- A hand-turned sleeve that locks the folding joint of a multicopter arm. Four per aircraft, 400 a year.
- Datum: shoulder of the fixed root; x runs out along the arm.
- Root's nose: 35.94 mm across, from 0 to 15.5. An O-ring at 3.5 stands out to 36.5 mm, and its drag should stop the sleeve from shaking loose.
- Arm's end: 33 mm across, with an M35 x 1.5 external thread from 27 to 46.
- Hinge pin, 4 mm across, through the arm at 21. Drawn back, the sleeve must clear it. A fixed ring begins at 61.
- Flight thrust shuts the joint by itself. On the ground the arm's weight opens it with about 5 N m, three times that in a hard landing.
- The arm folds downward, and the drawn-back sleeve is its stop: its underside lands on a buffer on the root, 10 mm wide along the arm, from 7.2 to 17.2 beyond the pin, and 26 mm long round the sleeve. A dropped arm strikes it with 76 N m.
- Dust, grease, cold hands.

Home, the sleeve must reach from the shoulder over the joint and onto the thread; drawn back, it must pass the pin and stop before the ring. From the pin's far edge at 23 to the ring at 61 that allows 38 mm, and it is that long: home, 11 mm of thread are engaged, and after 23 mm of travel it is still on 6.5 mm of thread.

The front bore is 36 mm, 0.06 over the nose, so it guides the joint closely and squeezes the O-ring by 0.25 mm a side. A taper at the mouth leads the ring in. Bore and thread are cut in one chucking, because an offset between them would bind on the two halves.

Outside it is 43 mm across, which leaves 3.5 mm of wall at the bore. Smooth, it would slip in cold or greasy hands, so it has a knurl of 1.2 mm pitch from 18 to 35, behind the stretch from 5.2 to 15.2 that lands on the buffer. The knurl is straight, since the sleeve is only ever turned: 112 grooves, 0.5 mm deep, with 3.4 mm of wall left between them and the thread. Rolling raises the metal, so the band is turned down first, and the ridges end at 42.8 mm, within the 43. The knurl is rolled before the sleeve is bored, so that its pressure can't leave the thread out of round.

Thrust does not load the thread, but a dropped arm loads the wall: 76 N m at 12.2 mm from the pin are 6.2 kN. Taken as a free ring of 19.75 mm mean radius, with the load spread over the buffer's length, the front bore's wall is bent by about 0.124 x 6230 x 19.75 = 15,300 N mm. On 16.5 x 3.5² / 6 = 33.7 mm³ that is about 450 MPa. 6061-T6 yields at 275, so the sleeve must be made of 7075-T6, which yields at about 500. The price of the fine thread is about 15 turns to open.

CAD program (FreeCAD, mm):

```python
"""Arm collar."""

import FreeCAD as App
import Part
from FreeCAD import Vector

THREAD_D = 35
SPLIT_X = 15.5
COLLAR_D = 43
COLLAR_L = 38
COLLAR_BORE = 36
KNURL_D, KNURL_FROM, KNURL_TO = 42.8, 18, 35  # over the ridges, which stay within COLLAR_D
KNURL_GROOVES, KNURL_DEPTH = 112, 0.5    # a pitch of 1.2


def spin(profile):
    """Revolves a profile of (radius, place along the axis)."""
    points = [Vector(along, r, 0) for r, along in profile]
    face = Part.Face(Part.makePolygon(points + points[:1]))
    return face.revolve(Vector(0, 0, 0), Vector(1, 0, 0), 360)


r, bore, thread, knurl = COLLAR_D / 2, COLLAR_BORE / 2, THREAD_D / 2, KNURL_D / 2
band = [(r, KNURL_FROM), (knurl, KNURL_FROM), (knurl, KNURL_TO), (r, KNURL_TO)]
collar = spin([(bore + 0.5, 0), (r - 0.5, 0), (r, 0.5), *band, (r, COLLAR_L - 2), (r - 2, COLLAR_L), (thread, COLLAR_L), (thread, SPLIT_X + 1), (bore, SPLIT_X + 1), (bore, 1.5)])

# a square on its corner, whose inner half cuts the groove
corners = [
    Vector(KNURL_FROM, knurl + KNURL_DEPTH, 0),
    Vector(KNURL_FROM, knurl, KNURL_DEPTH),
    Vector(KNURL_FROM, knurl - KNURL_DEPTH, 0),
    Vector(KNURL_FROM, knurl, -KNURL_DEPTH),
]
square = Part.Face(Part.makePolygon(corners + corners[:1]))
groove = square.extrude(Vector(KNURL_TO - KNURL_FROM, 0, 0))
grooves = [
    groove.rotated(Vector(0, 0, 0), Vector(1, 0, 0), i * 360 / KNURL_GROOVES)
    for i in range(KNURL_GROOVES)
]

result = collar.cut(grooves).removeSplitter()
Part.show(result)
```
